Power for a 120 V, 100 W underwater lamp must pass from a camera hull into the lamp's base, and the same part has to clamp the lamp to the hull and be earthed through that base. Measured out from the hull's axis, a flat washer seat with a 14.2 mm hole lies at 71 mm, a 14 mm port through the PVC wall runs from 74.5 to 84.15 mm (flared over its first 2 mm), 15 mm holes through the lamp's mount follow, and the aluminium base has a 14 mm sealing bore from 105.5 to 113 mm and an M12 × 1 thread from there to 121 mm. It goes in from inside, where it may reach in to 60 mm and 17 mm to each side. A 4.3 mm cable ends in a keyed header, 8 mm across and 13 mm long; 7.5 bar of seawater surrounds the joint, and a flooded lamp must not flood the hull. Yearly need: 240.

A hollow bolt does both jobs: its head pulls on the washer, its thread on the lamp base, and the cable runs through the middle. Stainless 316 stands seawater, and the thread earths it through the base, provided that the base's thread is kept free of anodising. It is turned from 19 mm hexagon bar, so the head needs no milling.

Under the 5 mm head it is 50 mm long and ends level with the end of the base's thread. The 13.9 mm shank has two O-ring grooves in the hull's wall and one in the base. They leave 1.15 mm for 1.5 mm cord, a squeeze of 23 per cent.

The bore is 6.5 mm for the cable and widens to 8.1 mm over the last 13 mm for the header. Water from a flooded lamp presses the header onto that shoulder with only 0.75 × π/4 × 8² = 38 N, and potting fills the space behind it.

The model, in build123d:

```python
"""Lamp penetrator. z points out of the hull; z = 0 is under the head, 71 mm from the hull's axis."""

from build123d import *

LEAD = 0.8  # lead-in on bores and spigots
FIT = 0.1  # play of cemented and sealed spigots, on the diameter
FINE_GROOVE_W = 2.1
FINE_GROOVE_DEPTH = 1.15
LAMP_R = 127
CHAMBER_FLAT = 6
ENTRY_D = 14
ENTRY_THREAD_D = 12
ENTRY_NOSE = 10.5
ENTRY_AF, ENTRY_HEAD, ENTRY_HEAD_R, ENTRY_BORE = 19, 5, 71, 6.5
ENTRY_GROOVES = (7.4, 10.7, 36.8)  # from under the head: two in the hull's wall, one in the base
ENTRY_L = LAMP_R - CHAMBER_FLAT - ENTRY_HEAD_R
HEADER_D = 8
HEADER_L = 13
ENTRY_SHANK_R = (ENTRY_D - FIT) / 2

shoulder, nose = ENTRY_L - ENTRY_NOSE, ENTRY_THREAD_D / 2
with BuildPart() as entry:
    with BuildSketch():
        RegularPolygon(ENTRY_AF / 2, 6, major_radius=False)
    extrude(amount=-ENTRY_HEAD)
    with BuildSketch(Plane.XZ):
        Polygon((0, 0), (ENTRY_SHANK_R, 0), (ENTRY_SHANK_R, shoulder - 0.5), (ENTRY_SHANK_R - 0.5, shoulder), (nose, shoulder), (nose, ENTRY_L - LEAD), (nose - LEAD, ENTRY_L), (0, ENTRY_L), align=None)
        with Locations(*[(ENTRY_D / 2, z) for z in ENTRY_GROOVES]):
            Rectangle(2 * FINE_GROOVE_DEPTH, FINE_GROOVE_W, mode=Mode.SUBTRACT)
    revolve(axis=Axis.Z)
    with Locations((0, 0, ENTRY_L)):
        CounterBoreHole(ENTRY_BORE / 2, (HEADER_D + FIT) / 2, HEADER_L)

result = entry.part
```
